This part joins a robot hand to its arm and closes the palm's lower end; 200 are needed a year. Z runs from the arm-side face toward the fingers, and -Y is the palm side. The arm's spigot, 35 mm across and 15.5 long, enters at Z 0, with four radial M3 screws at Z 9.5 and a 3 mm locating pin at Y -12.5. The palm frame stands at Z 22.5 on four M3 screws (X ±8 and ±27.5, Y 10.8) and two 2 mm dowels (X ±16), inside shells 71 by 48 mm outside. The thumb turns on an upright 5 mm shoulder screw with an M3 tail at X -16, Y -12; its hub starts at Z 34.5 and pushes sideways with 140 N at Z 37.5 and tilts with 1.3 N m. An M8 x 0.5 panel connector faces backward at Z 30, seated at Y 21.5. Hand and load bend the joint with about 5 N m, in dry rooms.

Everything here is located from one bored socket, so I mill the part in one piece from 6061 and anodise it. The socket is 35 mm wide and 16 deep, which leaves 0.5 mm beyond the spigot. A 45 mm stub gives it a 5 mm wall, enough to sink the radial screw heads; 5 N m on that tube is only about 1 MPa.

The flange follows the shells' outline, and a 1.2 mm rim locates them. The inner frame screws enter from the socket floor and the outer two from under the flange.

The thumb's boss is 9.2 mm across and rises to Z 34.5. Its bore holds 7 mm of the shoulder screw's journal, with the M3 thread below. At its foot, 140 N × 15 mm and the tilt of 1.3 N m add up to 3.4 N m at most, or 45 MPa on about 76 mm³. A lug at the back carries the connector's thread, 4 mm long, and a small screw hole for the rear shell.

The part in CadQuery (millimetres):

```python
"""Wrist."""

import cadquery as cq

STUB_D, STUB_H, FLANGE_TOP, RIM_H = 45, 18.5, 22.5, 1.2
SOCKET_D, SOCKET_FLOOR = 35, 16  # 35 H7 for a spigot 15.5 long on the arm's adapter, which seats on the stub's end
RADIAL_Z, RADIAL_D, RADIAL_SINK, RADIAL_BORE = 9.5, 3.4, 6.8, (8, 0.8)  # four ISO 10642 M3 screws into that spigot, 6 from its end
CLOCK_Y, CLOCK_PIN, CLOCK_SEAT = -12.5, (3, 8), 4  # a dowel in the socket's floor lets the hand on one way only and takes its roll torque
FOOT_SCREW_X = (-27.5, -8, 8, 27.5)
FOOT_DOWEL_X = (-16, 16)
FOOT_Y = 10.8
DOWEL_SEAT = 3.5
COLLAR_SCREW_Z, COLLAR_LUG = 38.6, (14, 17.5, 41)  # lug's width, front face and top
PLUG_Y, PLUG_Z, PLUG_HOLE = 21.5, 30, 12  # the inlet's seat on that lug and its hole in the back of the collar
SEAM_Y = 10
SIDE_WALL = 1.6
FACE_WALL = 3
BACK_WALL = 2.4
PALM_ROW = (35.5, -23, -13, 7, 10)
BACK_ROW = (35.5, 25, 18, 7, 10)
FOOT_BACK = 15
PIN_D = 2
PRESS = 0.02
ROD_D = 5
BUSH_FLANGE = 0.5
SLIDE_D = ROD_D - PRESS
PIVOT_SEAT = 7
PIVOT_THREAD = (3, 0.5)
PIVOT_HOLE = 14.8
PIVOT = (-16, -12)
HUB_Z = 35
HUB_R = 4.6


def palm_section(half, crown, corner, along, across):
    """Half of the palm's section, from right to left: round corners and a crowned face."""
    way = 1 if corner > SEAM_Y else -1
    side_y = corner - way * along
    face_x, face_y = half - across, corner + (crown - corner) * 2 * across / (half + across)
    round_off = [
        (half, side_y),
        (half, side_y + (corner - side_y) * 0.55),
        (face_x + (half - face_x) * 0.55, face_y + (corner - face_y) * 0.55),
        (face_x, face_y),
    ]
    return [
        round_off,
        [(face_x, face_y), (0, 2 * crown - face_y), (-face_x, face_y)],
        [(-x, y) for x, y in reversed(round_off)],
    ]


def inner_row(row, wall, gap):
    """The row of the room inside, less a gap."""
    half, crown, corner, along, across = row
    way = 1 if crown > SEAM_Y else -1
    return (
        half - SIDE_WALL - gap,
        crown - way * (wall + gap),
        corner - way * (wall + gap) * 0.9,
        along - 2.5 - gap,
        across - 2,
    )


def collar_plan(z, gap=None):
    """The collar's outline, or that of its room less a gap."""
    palm, back = [
        palm_section(*(row if gap is None else inner_row(row, wall, gap)))
        for row, wall in ((PALM_ROW, FACE_WALL), (BACK_ROW, BACK_WALL))
    ]
    return (
        cq.Workplane("XY", origin=(0, 0, z))
        .bezier(palm[0])
        .bezier(palm[1])
        .bezier(palm[2])
        .lineTo(*back[2][-1])
        .bezier(back[2][::-1])
        .bezier(back[1][::-1])
        .bezier(back[0][::-1])
        .close()
    )


BOSS_TOP, LUG_BACK = HUB_Z - BUSH_FLANGE, BACK_ROW[1] - BACK_WALL - 0.05
r, socket = STUB_D / 2, SOCKET_D / 2

# a rim locates the shells
rim = (
    collar_plan(FLANGE_TOP, 0.15)
    .extrude(RIM_H)
    .cut(collar_plan(FLANGE_TOP, 1.3).extrude(RIM_H))
    .cut(cq.Workplane("XY", origin=(0, -8, FLANGE_TOP)).box(80, FOOT_BACK + 8.5, RIM_H, centered=(True, False, False)))
    .cut(cq.Workplane("XY", origin=(0, 0, FLANGE_TOP)).box(2 * COLLAR_LUG[0], 30, RIM_H, centered=(True, False, False)))
    .cut(cq.Workplane("XY", origin=(*PIVOT, FLANGE_TOP)).circle(2 * HUB_R).extrude(RIM_H))
)

stub = (
    cq.Workplane("XZ")
    .polyline([
        (0, SOCKET_FLOOR), (socket, SOCKET_FLOOR), (socket, 0.6), (socket + 0.6, 0),
        (r - 0.6, 0), (r, 0.6), (r, STUB_H), (0, STUB_H),
    ])
    .close()
    .revolve(360, (0, 0, 0), (0, 1, 0))
)

boss = cq.Workplane("XY", origin=(*PIVOT, FLANGE_TOP)).circle(HUB_R).extrude(BOSS_TOP - FLANGE_TOP)

lug_side = [(COLLAR_LUG[0] / 2, COLLAR_LUG[1]), (COLLAR_LUG[0] / 2, PLUG_Y + 0.3), (2, LUG_BACK)]
lug = (
    cq.Workplane("XY", origin=(0, 0, FLANGE_TOP))
    .polyline(lug_side + [(-x, y) for x, y in reversed(lug_side)])
    .close()
    .extrude(COLLAR_LUG[2] - FLANGE_TOP)
    .edges("|Z and <Y")
    .fillet(0.8)
)

wrist = (
    collar_plan(STUB_H)
    .extrude(FLANGE_TOP - STUB_H)
    .union(rim)
    .union(stub)
    .union(boss)
    .union(lug)
)

# pivot
wrist = (
    wrist.copyWorkplane(cq.Workplane("XY", origin=(0, 0, BOSS_TOP)))
    .moveTo(*PIVOT)
    .cskHole(SLIDE_D + PRESS / 2, ROD_D + 0.6, 90, PIVOT_SEAT)
    .moveTo(*PIVOT)
    .hole(PIVOT_THREAD[0], PIVOT_HOLE)
)

# lug
wrist = (
    wrist.copyWorkplane(cq.Workplane("XZ", origin=(0, COLLAR_LUG[1], 0)))
    .moveTo(0, COLLAR_SCREW_Z)
    .hole(1.6, 6)
    .moveTo(0, PLUG_Z)
    .hole(8, 6)  # M8 x 0.5 for the inlet
    .copyWorkplane(cq.Workplane("XZ", origin=(0, PLUG_Y, 0)))
    .moveTo(0, PLUG_Z)
    .hole(PLUG_HOLE, 2)
)

# clocking dowel
wrist = (
    wrist.copyWorkplane(cq.Workplane("YX", origin=(0, 0, SOCKET_FLOOR)))
    .moveTo(CLOCK_Y, 0)
    .cskHole(CLOCK_PIN[0] - PRESS / 2, CLOCK_PIN[0] + 0.6, 90, CLOCK_SEAT + 0.6)
)

# radial screws
for x, y in ((1, 0), (0, 1), (-1, 0), (0, -1)):
    face = cq.Workplane(cq.Plane(origin=(x * r, y * r, RADIAL_Z), xDir=(0, 0, 1), normal=(x, y, 0)))
    wrist = (
        wrist.copyWorkplane(face)
        .hole(*RADIAL_BORE)
        .copyWorkplane(face.workplane(offset=-RADIAL_BORE[1]))
        .cskHole(RADIAL_D, RADIAL_SINK, 90, r - socket)
    )

# foot screws and dowels
for x in FOOT_SCREW_X:
    wrist = (
        wrist.copyWorkplane(cq.Workplane("YX", origin=(0, 0, SOCKET_FLOOR if abs(x) < r else STUB_H)))
        .moveTo(FOOT_Y, x)
        .cskHole(3.4, 6.8, 90, 10)
    )
wrist = (
    wrist.copyWorkplane(cq.Workplane("XY", origin=(0, 0, FLANGE_TOP)))
    .pushPoints([(x, FOOT_Y) for x in FOOT_DOWEL_X])
    .hole(PIN_D, DOWEL_SEAT + 0.6)
)

result = wrist
```
